Lengths run along the roll axis from the reducer's output face, toward the tool.

- Carries a painting robot's forearm and passes the roll drive's torque to it.
- Reducer: recess 60 mm, twelve M4 threads on 75 mm, 11 deep. A 6 mm clamp ring lies on its face, laid with liquid gasket; a 60 × 1.5 O-ring in the ring's corner seals on the flange's pilot.
- Forearm bearing: bore 90, from 6 to 19. Its inner ring is to be clamped between that ring and a hardened seal sleeve, bore 89.95, from 19 to 38.
- Fixed seal housing: ends at 36, 140 across, with a 6 mm zero notch in its rim, opposite the pin when the roll axis is at zero.
- Input shaft: 38 across, ends at 13. Its ball bearing, 52 × 7, starts at −3; a 48 × 4 seal follows.
- Cable tube: 27 across; its 54 mm flange sits at 31, three M3 on 44.
- Forearm: joint face at 52, 136 across, recess 90 × 5, one 6 mm pin on 116, eight M6 screws on the same circle, 30° and 60° into each quarter from the pin.
- Peaks: 98 N m torque, 800 N m bending.
- Grease inside. 200 a year.

Everything here is round and shares one axis, so the flange is turned from 6061 bar. Aluminium keeps weight off the arm, and the separate steel sleeve gives the seal the hard track that aluminium lacks.

A 90 mm journal carries bearing and sleeve. It starts at 6.3, not 6, so the clamp ring presses on the bearing's ring and never on the flange. The sleeve passes that force to the shoulder at 38, which also clears the fixed seal housing by 2 mm.

A 60 mm pilot enters the reducer and holds the input shaft's bearing; the seal sits behind that, mostly inside the journal. Twelve M4 × 45 screws run through the body; their heads are sunk to 36, so 9 mm of thread is engaged in the reducer.

The outer disc is 136 mm across and 14 mm thick, tapped right through for the forearm's M6 screws. A 4 mm spigot centres the forearm and the pin sets its turn. The middle is bored to 60 mm for the cable tube's flange.

The part in FreeCAD (millimetres):

```python
"""J4 flange. From the J4 (roll) reducer through bearing and seal to the forearm's neck; it also holds the input shaft's second bearing and seal. z runs toward the tool, with the reducer's output face at z = 177."""

import math
import FreeCAD as App
import Part
from FreeCAD import Vector

PLAY = 0.04  # off a pilot's diameter
TIGHT = 0.01  # over the bearings' sizes: the 90 journal is tight in its ring (k6), the 52 bore lets its ring slide (H6)
NIP = 0.3  # a bearing's clamp stands so far off its shoulder, and so bears on the ring alone; the rings come up to 0.12 narrow
MARK_W = 6  # zero marks: a notch on each side of a joint, and a key of this width drops into both at zero
PITCH = {3: 0.5, 4: 0.7, 5: 0.8, 6: 1, 8: 1.25, 10: 1.5, 12: 1.75, 16: 2, 32: 1.5}
CLEAR = {3: 3.4, 4: 4.5, 5: 5.5, 6: 6.6, 8: 9, 10: 11, 12: 13.5, 16: 18}
DRILL_POINT = math.tan(math.radians(20))


def polar(r, angle):
    return r * math.cos(math.radians(angle)), r * math.sin(math.radians(angle))


def circle_of(count, d, start=0):
    return [polar(d / 2, start + 360 * k / count) for k in range(count)]


J4_SEAT = 142
J4_UNIT = dict(length=35, hub=38, nose=13, recess=60)
CLAMP_RING_T = 6
J4_FACE = J4_SEAT + J4_UNIT["length"]
J4_OUT_X = J4_FACE + CLAMP_RING_T
J4_OUT_SCREWS = circle_of(12, 75)
INPUT_BEARING, INPUT_SEAL, INPUT_BEARING_X = (40, 52, 7), (38, 48, 4), (J4_SEAT - 8, J4_FACE - 3)  # 6808
INPUT_SEAL_SEAT = INPUT_SEAL[2] + 1
J4_BEARING = (90, 115, 13)
J4_FLANGE_X, J4_FLANGE_T, NECK_X = 215, 14, 229
J4_TUBE_D = 27
J4_TUBE_SEAT, J4_TUBE_SCREWS, J4_OUT_SEAT = 208, circle_of(3, 44, 90), 213
NECK_ROOT_D = 136
NECK_SCREWS = [polar(58, a + b) for a in range(0, 360, 90) for b in (30, 60)]
NECK_PILOT = 90
NECK_DOWEL = (6, (58, 0))


def round_solid(profile, at=(0, 0), z=0):
    """A profile of (r, h) corners, revolved about the vertical through a point; h counts from z."""
    points = [Vector(r, 0, h) for r, h in profile]
    section = Part.Face(Part.makePolygon(points + points[:1]))
    solid = section.revolve(Vector(0, 0, 0), Vector(0, 0, 1), 360)
    return solid.translated(Vector(at[0], at[1], z))


def chamfered(profile):
    """A profile of (r, h, chamfer) corners, with the chamfers cut."""
    out = []
    for k, (r, h, *c) in enumerate(profile):
        for q in (profile[k - 1], profile[(k + 1) % len(profile)]) if c else ():
            run = math.hypot(q[0] - r, q[1] - h)
            out.append((r + (q[0] - r) * c[0] / run, h + (q[1] - h) * c[0] / run))
        out += [] if c else [(r, h)]
    return out


def drilled(z, at, d, depth, sunk):
    """Through holes; sunk is a counterbore's (diameter, depth)."""
    profile = [(0, 0), (sunk[0] / 2, 0), (sunk[0] / 2, -sunk[1]), (d / 2, -sunk[1]), (d / 2, -depth), (0, -depth)]
    return [round_solid(profile, p, z) for p in at]


def tapped(z, at, m, depth, through=False):
    """Metric threads, at their major diameter; a blind one is drilled 2.5 pitches deeper."""
    core, deep = round(m - PITCH[m] + 0.01, 1), depth + 2.5 * PITCH[m]
    end = [(0, -depth)] if through else [(core / 2, -depth), (core / 2, -deep), (0, -deep - core / 2 * DRILL_POINT)]
    return [round_solid([(0, 0), (m / 2, 0), (m / 2, -depth)] + end, p, z) for p in at]


def dowelled(z, dowel):
    """The reamed hole for half a dowel."""
    d, place = dowel
    core = d / 2 - 0.1
    profile = [(0, 0), (d / 2, 0), (d / 2, -d), (core, -d), (core, -d - 1), (0, -d - 1 - core * DRILL_POINT)]
    return round_solid(profile, place, z)


def zero_mark(z, x, depth, run=8, width=MARK_W):
    """A notch that runs out toward -x from the middle of its round end."""
    r, floor = width / 2, z - depth
    a, b = Vector(x, -r, floor), Vector(x, r, floor)
    c, d = Vector(x - run, r, floor), Vector(x - run, -r, floor)
    arc = Part.Arc(a, Vector(x + r, 0, floor), b).toShape()
    sides = [Part.makeLine(b, c), Part.makeLine(c, d), Part.makeLine(d, a)]
    return Part.Face(Part.Wire([arc] + sides)).extrude(Vector(0, 0, depth))


x, journal, pilot, spigot = J4_OUT_X + NIP, (J4_BEARING[0] + TIGHT) / 2, J4_UNIT["recess"] / 2 - PLAY / 2, NECK_PILOT / 2 - PLAY / 2
tip, seat, seal, room, tube = INPUT_BEARING_X[1], (INPUT_BEARING[1] + TIGHT) / 2, INPUT_SEAL[1] / 2, J4_UNIT["hub"] / 2 + 2, J4_TUBE_D / 2 + 0.05
shoulder, floor = tip + INPUT_BEARING[2] + NIP, J4_FACE + J4_UNIT["nose"] + 1

flange = round_solid(chamfered([
    (tube, floor, 0.5), (room, floor), (room, shoulder + INPUT_SEAL_SEAT), (seal, shoulder + INPUT_SEAL_SEAT), (seal, shoulder, 0.5), (seat, shoulder), (seat, tip, 0.6),
    (pilot, tip, 1), (pilot, x), (journal, x, 1), (journal, J4_FLANGE_X), (NECK_ROOT_D / 2, J4_FLANGE_X, 1), (NECK_ROOT_D / 2, NECK_X, 0.8),
    (spigot, NECK_X), (spigot, NECK_X + 4, 0.6), (30, NECK_X + 4, 1), (30, J4_TUBE_SEAT), (tube, J4_TUBE_SEAT, 0.5)]))

# reducer screw holes
flange = flange.cut(drilled(NECK_X + 4, J4_OUT_SCREWS, CLEAR[4], NECK_X + 4 - x, sunk=(8, NECK_X + 4 - J4_OUT_SEAT)))
# neck threads
flange = flange.cut(tapped(NECK_X, NECK_SCREWS, 6, J4_FLANGE_T, through=True))
# tube threads
flange = flange.cut(tapped(J4_TUBE_SEAT, J4_TUBE_SCREWS, 3, 8))
# dowel hole
flange = flange.cut(dowelled(NECK_X, NECK_DOWEL))
# J4 zero mark
flange = flange.cut(zero_mark(NECK_X, -NECK_ROOT_D / 2, J4_FLANGE_T + 0.5))

result = flange
Part.show(result)
```
